A worm reducer is bolted to an upright steel plate, 8 mm thick, on a tracked mower. Four M10 screws on a 150 mm circle clamp it, but their holes have 1 mm of play, and the output shaft must run true to the plate. Design the piece that centres it.

The reducer's flange has a recess 115 mm in diameter and 6 mm deep, and the flange must seat flat on the plate round that recess. The plate has a 96 mm hole on the same axis. A 36 mm spacer turns in it with the shaft, and the hole should stay open for fitting.

The screws' friction carries the torque. The piece may see 0.9 kN radially if they slip. It sits in damp and oil. Make 600 a year.

All this has to do is fill the recess without holding the flange off the plate. A flat ring does that: 114.7 mm outside, for 0.3 mm of play in the 115 mm recess, and 5 mm thick, so that 1 mm stays free at the bottom.

The bore is 96 mm, flush with the plate's hole, so it takes nothing from the opening. The ring is welded along that inner seam. A bead round its outside would lie just where the reducer has to seat.

If the screws slip, 0.9 kN on 115 x 5 mm is 1.6 MPa, so strength doesn't matter. I laser cut the ring from S355, which welds readily to the plate. It is painted with the chassis, and a coat of 0.1 mm still leaves 0.1 mm of play.

The model, in build123d:

```python
"""Gear spigot."""

from build123d import *

WELD_PLAY = 0.3  # the ring's play in the reducer's recess, on the diameter
GEAR_PLATE_HOLE = 96
GEAR_RECESS = (115, 6)


def holes(d, points):
    """Round holes in the sketch that is being drawn."""
    with Locations(*points):
        Circle(d / 2, mode=Mode.SUBTRACT)


bore = GEAR_PLATE_HOLE
outside = GEAR_RECESS[0] - WELD_PLAY
length = GEAR_RECESS[1] - 1

with BuildPart() as part:
    with BuildSketch():
        Circle(outside / 2)
        holes(bore, [(0, 0)])
    extrude(amount=length)

result = part.part
```
